Things held in a prosthetic hand slip on its smooth plastic palm. Add a grip surface just behind the fingers.

Position is given on the palm cover: X from the wrist to the fingers, Y across, with Y = 0 near the middle.
- Free strip: X = 69 to 88, Y = −35 to 35. Screw recesses lie behind it, the cover's edge ahead.
- The cover is convex there. It is nearly flat in the middle and falls back about 1 mm at 29 mm to either side. Along X it slopes by about 11°.
- Four fingertips press an object against it with about 35 N in all, and objects drag sideways.
- It may stand no more than 1.5 mm proud, or it gets in the way of flat grips.
- Sweat, skin grease and cleaning wipes.
- The cover is moulded in PC-ABS. It has no holes here and shall get none.
- 600 pieces a year.

With no holes allowed, the pad is glued, and its ends are where it would peel. A flat strip bent over the convex cover would always pull at them. I therefore press the pad in a shut mould to the cover's own curve, so that it lies there without stress.

Chloroprene rubber grips well, stands up to skin grease and takes contact glue. The glue must be a water-based one, left to dry on both faces before they are joined: the solvents in common contact glue can crack the cover's PC-ABS. The pad is 15 mm long and 58 mm wide, which leaves a margin to the screw recesses and the cover's edge. Corners of 6 mm leave no point for a fingernail or a pocket seam to lift.

It is 1.05 mm thick. Its inner face is moulded 0.05 mm off the cover for the glue, so it stands 1.1 mm proud. The pressure is small, 35 N on about 840 mm² or 0.04 MPa, so thickness isn't needed for strength. The outer face runs parallel to the cover.

The part in CadQuery (millimetres):

```python
"""Palm pad."""

import math
import cadquery as cq

PALM_ROWS = ((0, -26.5, 26.5, -26.5, 26.5, 2.05, 2.05, 0), (9, -35.5, 33, -29.5, 26.9, 2.15, 2.45, 0), (22, -40, 41, -31, 28.1, 2.25, 2.8, 0.05),
             (35, -40.3, 44, -29, 29.3, 2.55, 2.9, 0.07), (50, -41, 43.5, -24, 29.8, 2.95, 3.1, 0.09), (70, -41.7, 42.5, -17.5, 29, 3.4, 3.7, 0.12),
             (88, -41.5, 41.5, -14, 27.7, 3.6, 4.3, 0.14), (108, -40, 40.5, -11, 25.5, 3.6, 4.3, 0.15))
DRAFT = 2
PALM_PAD = ((71.5, -29), (86.5, 29), 6)


def polar(radius, angle):
    return radius * math.cos(math.radians(angle)), radius * math.sin(math.radians(angle))


def pad(corners, low, high):
    """A rounded rectangle from corner to corner, extruded along Z."""
    (x0, y0), (x1, y1), radius = corners
    return (
        cq.Workplane("XY", origin=((x0 + x1) / 2, (y0 + y1) / 2, low))
        .rect(x1 - x0, y1 - y0)
        .extrude(high - low)
        .edges("|Z")
        .fillet(radius)
    )


def arch(half, high, fullness, count):
    """Evenly spaced points on half a superellipse, leaning in from its base by the draft."""
    lean, fine = math.tan(math.radians(DRAFT)) * high, []
    for k in range(801):
        c, s = polar(1, k * 180 / 800)
        rise = abs(s) ** (2 / fullness) if 0 < k < 800 else 0
        fine.append(((half - lean * rise) * math.copysign(abs(c) ** (2 / fullness), c), high * rise))
    run = [0]
    for a, b in zip(fine, fine[1:]):
        run.append(run[-1] + math.dist(a, b))
    points = []
    for s in (run[-1] * k / count for k in range(1, count)):
        i = sum(r <= s for r in run) - 1
        points.append(tuple(a + (b - a) * (s - run[i]) / (run[i + 1] - run[i]) for a, b in zip(fine[i], fine[i + 1])))
    return [fine[0], *points, fine[-1]]


def between(rows, places, place):
    """The row at a place, on curves that pass through the given rows and never overshoot them."""
    steps = [b - a for a, b in zip(places, places[1:])]
    rates = [[(v - u) / h for u, v in zip(a, b)] for a, b, h in zip(rows, rows[1:], steps)]
    slopes = [rates[0], *([2 * p * q / (p + q) if p * q > 0 else 0 for p, q in zip(a, b)] for a, b in zip(rates, rates[1:])), rates[-1]]
    k = min(max(sum(p <= place for p in places) - 1, 0), len(steps) - 1)
    t, h = (place - places[k]) / steps[k], steps[k]
    return [(1 + 2 * t) * (1 - t) ** 2 * a + t * (1 - t) ** 2 * h * p + t * t * (3 - 2 * t) * b + t * t * (t - 1) * h * q
            for a, b, p, q in zip(rows[k], rows[k + 1], slopes[k], slopes[k + 1])]


def palm_row(x):
    return between(PALM_ROWS, [row[0] for row in PALM_ROWS], x)


def palm_outline(x):
    _, y0, y1, z0, _, _, below, _ = palm_row(x)
    half, middle = (y1 - y0) / 2, (y0 + y1) / 2
    return [cq.Vector(0, middle + a, -b) for a, b in arch(half, -z0, below, 28)]


def palm(inset, past=1, front=PALM_ROWS[-1][0]):
    """The palm side of the hand, inset from the skin. It runs past the wrist face and the parting."""
    wires, step = [], 4
    for x in range(-step, front + 1, step):
        here, ahead, points = palm_outline(x), palm_outline(x + 0.1), []
        for k, point in enumerate(here):
            along = here[min(k + 1, len(here) - 1)] - here[max(k - 1, 0)]
            out = cq.Vector(0, -along.z, along.y * (0 < k < len(here) - 1)).normalized()
            point = point - out * (inset * math.hypot(1, (ahead[k] - point).dot(out) / 0.1))
            points.append(point + cq.Vector(x, 0, 0))
        low = [cq.Vector(x, p.y, past) for p in (points[-1], points[0])]
        corners = [points[-1], *low, points[0]]
        wires.append(cq.Wire.assembleEdges([
            cq.Edge.makeSpline(points, parameters=list(range(len(points)))),
            *(cq.Edge.makeLine(a, b) for a, b in zip(corners, corners[1:])),
        ]))
    return cq.Workplane(obj=cq.Solid.makeLoft(wires))


outline, outer, inner = pad(PALM_PAD, -30, -5), palm(-1.1), palm(-0.05)

result = outer.intersect(outline).cut(inner)
```
